Zero is the top face of an upright traction motor, on its axis; mm.
- The part carries a steering column, a Ø40 tube on the motor's axis, over the brake and encoder that sit on the motor.
- Motor crown: Ø136, machined, 36 high. It has M6 threads in front and behind, 18 below the top and 14 either side of the middle.
- Brake: Ø128. The encoder above it ends at 74.
- Another encoder's ring on the column starts at 131.
- Cables come down inside the column and must get out above the lower encoder.
- A person on the tiller can put 150 N·m into the column.
- The column must run true to the motor's axis, as it passes a bush higher up.
- Needed: 300 a year.

A U upside down straddles the brake and leaves two sides open for cables. I bend it from S235, 10 thick and 60 wide. The legs are 130 apart inside, 1 clear of the brake on each side. The web's underside is at 96, so 22 remain above the encoder for the cables to turn out.

At 150 N·m each leg takes about 1.1 kN sideways at a radius of 70. Over 114 of height that gives 122 N·m on 6,000 mm³, or 20 MPa.

A bent U isn't true enough for the column. So the column is welded into a 40.4 hole first, and then the leg ends are bored to 136.06 about the column's axis. The bore stops level with the motor's top, and its step sets the height. It leaves 7 of leg at the middle. Four 6.6 holes take the M6 screws.

CAD program (FreeCAD, mm):

```python
"""Bridge. Straddles brake and encoder, and carries the column. After welding its legs are bored true to the column, to sit on the motor's crown. The motor's top face, the brief's zero, is at z = 590 here."""

import FreeCAD as App
import Part
from FreeCAD import Vector

PILOT_PLAY = 0.06
MOTOR_Z = (377, 590)
MOTOR_CROWN = 136
BRIDGE_Z, BRIDGE_T, BRIDGE_HALF, BRIDGE_SCREWS = (558, 696), 10, (30, 75), [(-14, 572), (14, 572)]
COLUMN_D = 40
Y = Vector(0, 1, 0)


def rounded_block(wide, half, low, top, radius):
    """A block whose two top edges along X are rounded."""
    block = Part.makeBox(2 * wide, 2 * half, top - low, Vector(-wide, -half, low))
    edges = [e for e in block.Edges
             if abs(e.CenterOfMass.z - top) < 0.01 and abs(abs(e.CenterOfMass.y) - half) < 0.01]
    return block.makeFillet(radius, edges)


def bridge_blank():
    (wide, half), (low, top) = BRIDGE_HALF, BRIDGE_Z
    outside = rounded_block(wide, half, low, top, 12 + BRIDGE_T)
    inside = rounded_block(wide, half - BRIDGE_T, low, top - BRIDGE_T, 12)
    blank = outside.cut(inside)
    for x, z in BRIDGE_SCREWS:
        blank = blank.cut(Part.makeCylinder(6.6 / 2, 2 * half, Vector(x, -half, z), Y))
    return blank.cut(Part.makeCylinder((COLUMN_D + 0.4) / 2, BRIDGE_T, Vector(0, 0, top - BRIDGE_T)))


bore = Part.makeCylinder((MOTOR_CROWN + PILOT_PLAY) / 2, MOTOR_Z[1] - BRIDGE_Z[0], Vector(0, 0, BRIDGE_Z[0]))
bridge = bridge_blank().cut(bore)

result = bridge
Part.show(result)
```
